Please close the front of a robot's tilting wrist body round its rotating tool flange. The part holds a 30 × 40 × 7 shaft seal and also keeps the front bearing's outer ring in place.

Measured from the body's front face, outward positive: the body has a 42 mm bore, and in it the bearing's 42 mm ring ends at −2, with a 0.5 mm setting shim of 37 × 42 on top. Six M3 threads, 9 deep, lie on a 51 mm circle, the first at 30° from the tilt axis. The flange's back, 63 mm across, turns at +12. When the wrist bends, the part swings between two legs 53 mm apart.

A 12 kg tool may hang from the flange. Oil inside, washdown outside. 300 a year.

Seal seat and bearing stop must be concentric and square, so the ring is turned from 6061-T6, then milled, drilled and painted. Spigot, joint face and seal seat stay bare: the spigot has only 0.02 mm of play on each side.

A 42 mm spigot, 1.5 mm long, centres it in the body and presses on the shim and so on the bearing. Its 37 mm bore matches the shim. The ring itself is 60 mm across and 11 mm thick, which leaves 1 mm to the turning flange and room for the 7 mm seal in a 40 mm seat with a shoulder behind it. The joint with the body has no O-ring: anaerobic flange sealant on its face keeps the oil in and the water out.

Two flats bring the width down to 52 mm, so it passes the legs with 0.5 mm on each side. The screw pattern starts at 30°, which keeps the heads off the flats: their 6 mm recesses still have 0.9 mm of wall there. The heads are sunk 3 mm. A hanging 12 kg pulls with 118 N, and the thrust of bearings and bevel gears adds several hundred newtons at peak: little for six M3. A notch in the rim marks the flange's zero.

CAD program (FreeCAD, mm):

```python
"""Seal ring. z runs outward along the flange's axis from the tilt axis, which is x; the body's front face lies at z = 59."""

import math
import FreeCAD as App
import Part
from FreeCAD import Vector


def polar(radius, angle):
    return (radius * math.cos(math.radians(angle)), radius * math.sin(math.radians(angle)))


def circle_of(d, count, start=0):
    return [polar(d / 2, start + k * 360 / count) for k in range(count)]


def zero_mark(skin, floor, top, bottom):
    """One of the two notches that line up when an axis stands at zero."""
    r = MARK_WIDTH / 2
    a, b = Vector(-r, floor, top), Vector(r, floor, top)
    c, d = Vector(r, floor, bottom), Vector(-r, floor, bottom)
    edges = [
        Part.LineSegment(a, b).toShape(),
        Part.LineSegment(b, c).toShape(),
        Part.Arc(c, Vector(0, floor, bottom - r), d).toShape(),
        Part.LineSegment(d, a).toShape(),
    ]
    return Part.Face(Part.Wire(edges)).extrude(Vector(0, skin - floor, 0))


MARK_WIDTH = 3.175
SLIP = 0.04
CLEAR = {3: 3.4}
BEARING = {"7905": (25, 42, 9)}
PEEL = 0.5  # a setting shim, chosen by measurement: it preloads a pair of bearings, or puts a bevel gear at its marked mounting distance
FLANGE_SEAL = (30, 40, 7)
TILT_HALF = 26
TILT_NOSE_D = 60
TILT_NOSE = 59
RING_SCREWS = circle_of(51, 6, 30)
FLANGE_BEARINGS = (-32, 48)
FLANGE_BACK = 71


def turned(profile):
    """Revolves a closed profile of (diameter, level) about z."""
    points = [Vector(d / 2, 0, z) for d, z in profile]
    face = Part.Face(Part.makePolygon(points + points[:1]))
    return face.revolve(Vector(0, 0, 0), Vector(0, 0, 1), 360)


def stepped(start, outside, inside, lead):
    """The profile of a turned piece from runs of (diameter, up to level), with a lead-in on every outer corner."""
    def run(steps):
        levels = [start] + [level for _, level in steps]
        return [(d, z) for (d, _), a, b in zip(steps, levels, levels[1:]) for z in (a, b)]
    corners = [Vector(d / 2, z, 0) for d, z in run(outside) + run(inside)[::-1]]
    profile = []
    for k, p in enumerate(corners):
        before, after = p - corners[k - 1], corners[(k + 1) % len(corners)] - p
        if before.cross(after).z > 0 and min(before.Length, after.Length) > 2.2 * lead:
            profile += [p - before * (lead / before.Length), p + after * (lead / after.Length)]
        else:
            profile.append(p)
    return [(2 * p.x, p.y) for p in profile]


FLANGE_HUB = FLANGE_BEARINGS[1] + BEARING["7905"][2]
RING_FRONT, RING_SEAT, FLANGE_SEAL_BACK = FLANGE_BACK - 1, TILT_NOSE + 8, FLANGE_BACK - 1.5
SEAL_RING = stepped(FLANGE_HUB + PEEL, [(42 - SLIP, TILT_NOSE), (TILT_NOSE_D, RING_FRONT)], [(37, FLANGE_SEAL_BACK - FLANGE_SEAL[2]), (FLANGE_SEAL[1], RING_FRONT)], 0.3)

part = turned(SEAL_RING)

# flats that pass between the fork's legs
part = part.common(Part.makeBox(2 * TILT_HALF, 200, 200, Vector(-TILT_HALF, -100, -100)))

cuts = []
for x, y in RING_SCREWS:
    # screw heads
    cuts.append(Part.makeCylinder(6 / 2, RING_FRONT + 1 - RING_SEAT, Vector(x, y, RING_SEAT)))
    # screws
    cuts.append(Part.makeCylinder(CLEAR[3] / 2, RING_SEAT + 1 - (TILT_NOSE - 1), Vector(x, y, TILT_NOSE - 1)))
cuts.append(zero_mark(TILT_NOSE_D / 2 + 1, TILT_NOSE_D / 2 - 1, RING_FRONT + 1, RING_FRONT - 4))

for tool in cuts:
    part = part.cut(tool)

result = part.removeSplitter()
Part.show(result)
```
